A small spring-return cylinder opens into a larger air chamber. This part closes the opening and gives the return spring its fixed end. Datum: the annular seat inside the opening, with depth counted inward.
- Outside the seat, the mouth is 16 mm in diameter. A circlip's inner face lies 1.15 mm outside the seat.
- Inside the seat, the bore is 15 mm, with a lead-in that starts 15.5 mm across.
- The spring is 11 mm outside; without air in the chamber its end lies level with the seat, within 0.1 mm. It pushes outward with 18 to 25 N.
- A piston comes to within 6.8 mm of the seat.
- The chamber outside sees up to 0.5 MPa at every shot; the inside is vented.
- The seal must pass the circlip's groove without being cut.
- Needed: 3,000 a year.

The load changes direction. Without air, the spring pushes the plug out against the circlip with up to 25 N. With air, 0.5 MPa on 177 mm² pushes it in with 88 N. So the plug has a flange, 15.9 mm across and 1 mm thick, that lies between seat and circlip with 0.15 mm of end play.

The seal sits on the smaller part beyond the flange, in the 15 mm bore. Its 1 mm cord lies on a floor of 13.4 mm, so it is 15.4 mm across when free. That passes the 16 mm mouth and its groove without touching, and enters the 15.5 mm lead-in. Squeeze is 20 %, as the joint is static.

A pocket of 11.4 mm, 3 mm deep, takes the spring, which keeps the plug only 4.2 mm long. The spring's end lies 0.05 mm inside the seat without air, and 0.2 mm inside it when air has pushed the plug in. There is 1 mm of wall between pocket and seal groove. It is turned complete from brass bar.

The part in CadQuery (millimetres):

```python
"""Plug. z = 0 is its inner end and Z points inward; the flange's inner face, at z = -3.2, meets the seat when air pushes the plug in."""

import cadquery as cq

LEAD_IN = 0.3
SLIDE_BORE = 15
RUN_PLAY = 0.06  # the plug is this much smaller than the bore, in diameter
CORD, GROOVE_W = 1, 1.4
STATIC = 0.8  # depth of a groove, in cords
GROOVE_DEEP = STATIC * CORD
SEAT_D = 11.4
PLUG_POCKET = 3
PLUG_L, PLUG_GROOVE_Z = 4.2, -1.5
PLUG_FLANGE_D = 15.9
PLUG_FLANGE_T = 1


def groove(r, floor, z):
    """Four (radius, z) points of a 1 mm O-ring's groove, z rising."""
    return [(r, z - GROOVE_W / 2), (floor, z - GROOVE_W / 2), (floor, z + GROOVE_W / 2), (r, z + GROOVE_W / 2)]


r, flange, shoulder = (SLIDE_BORE - RUN_PLAY) / 2, PLUG_FLANGE_D / 2, PLUG_FLANGE_T - PLUG_L
result = (
    cq.Workplane("XZ")
    .polyline([
        (0, -PLUG_L), (flange, -PLUG_L), (flange, shoulder), (r, shoulder),
        *groove(r, SLIDE_BORE / 2 - GROOVE_DEEP, PLUG_GROOVE_Z),
        (r, -LEAD_IN), (r - LEAD_IN, 0), (SEAT_D / 2, 0), (SEAT_D / 2, -PLUG_POCKET), (0, -PLUG_POCKET),
    ])
    .close()
    .revolve(360, (0, 0, 0), (0, 1, 0))
)
```
